Liquid spilled on a tube mixer can fall through holes in its deck. Two guards inside, one each side of the central spindle, keep it off the electrics. One design should serve both sides.

- Contents: on one side a power supply, 99 x 82 x 30 mm, with M3 threads 74 x 62 mm apart; on the other a circuit board 80 mm square with holes 70 mm apart.
- It stands on 8 mm M3 pillars on the base: on the supply's side four, 40 mm apart across and 112 mm along; on the other four, under the board's holes. The supply and its pillars are centred abreast of the spindle axis, the board 10 mm further to the rear. The deck's underside is 88.5 mm above the base.
- Across: a counterweight sweeps to 34 mm from the spindle axis, 70 to 86 mm above the base. The motor plate reaches 35 mm from the axis, 56 to 60 mm above the base. The outer deck holes begin at 123 mm.
- Along: 86 mm free either way from the spindle axis, but for two things at the rear on the supply's side. The mains inlet reaches in to 63 mm from the axis, 61 to 109 mm across and 42 to 70 mm above the base; an earth stud reaches in to 83 mm, 48 mm across and 66 mm above the base.
- Wires must leave towards the spindle, well below the counterweight.
- Damp air and vibration. 2,000 a year.

A channel with two tall walls does the job: liquid falls outside it, and the open ends let air through and leave room for the mains inlet and the earth stud. Folded from 1.5 mm 5052 aluminium, it needs two bends and no welding.

The space across is 88 mm, from the motor plate to the outer holes. A width of 86 mm leaves 1.5 mm to the motor plate, 2.5 mm to the counterweight and 0.5 mm to the outer holes when the channel is centred 79.5 mm from the spindle, and 83 mm inside takes the 82 mm supply. The walls are 79 mm high; on 8 mm pillars they end 1.5 mm below the deck.

A notch 32 mm long and 34 mm high, cut 12 mm into the floor, lets the wires out at one corner. Its top is 42 mm above the base, 28 mm below the counterweight. The floor has twelve 3.4 mm holes, four each for the supply, the pillars on its side and the board, so the same piece turned half round serves the other side. It is 146 mm long. Tumbling breaks the edges for the wires.

The part in CadQuery (millimetres):

```python
"""Splash guard, as it stands on the supply's side.

The origin is on the underside of the floor, 8 above the base, abreast of the spindle axis and 79.5 from it;
the spindle lies towards -x and the rear towards +y.
"""

import cadquery as cq

CLEAR = {3: 3.4, 4: 4.5, 5: 5.5, 6: 6.6, 8: 9}  # clearance holes, ISO 273
MINI_M = 3
GUARD_X, GUARD_W, GUARD_H, GUARD_T, GUARD_R = 79.5, 86, 79, 1.5, 1.5  # the left one is the right one turned round
GUARD_FRONT, GUARD_BACK, NOTCH_L, NOTCH_W, NOTCH_H = -62, 84, 32, 12, 34  # wires leave by the notch, below the counterweight
GUARD_SCREWS = [(x, y) for x in (-20, 20) for y in (-56, 56)]
DRIVE_AT = (-GUARD_X, 10)
DRIVE_SCREWS = [(x, y) for x in (-35, 35) for y in (-35, 35)]
SUPPLY_SCREWS = [(x, y) for x in (-37, 37) for y in (-31, 31)]


def shifted(places, by):
    return [(x + by[0], y + by[1]) for x, y in places]


SUPPLY_HOLES = [(-y, x) for x, y in SUPPLY_SCREWS]
GUARD_HOLES = GUARD_SCREWS + SUPPLY_HOLES + shifted(DRIVE_SCREWS, (0, -DRIVE_AT[1]))

inside = (
    cq.Workplane("XY", origin=(0, GUARD_FRONT, GUARD_T))
    .box(GUARD_W - 2 * GUARD_T, GUARD_BACK - GUARD_FRONT, GUARD_H - GUARD_T, centered=(True, False, False))
    .edges("|Y and <Z")
    .fillet(GUARD_R)
)
notch = cq.Workplane("XY", origin=(-GUARD_W / 2, GUARD_BACK, 0)).box(2 * NOTCH_W, 2 * NOTCH_L, 2 * NOTCH_H)

guard = (
    cq.Workplane("XY", origin=(0, GUARD_FRONT, 0))
    .box(GUARD_W, GUARD_BACK - GUARD_FRONT, GUARD_H, centered=(True, False, False))
    .edges("|Y and <Z")
    .fillet(GUARD_R + GUARD_T)
    .cut(inside)
    .cut(notch)
    .copyWorkplane(cq.Workplane("XY", origin=(0, 0, GUARD_T)))
    .pushPoints(GUARD_HOLES)
    .hole(CLEAR[MINI_M])
)

result = guard
```
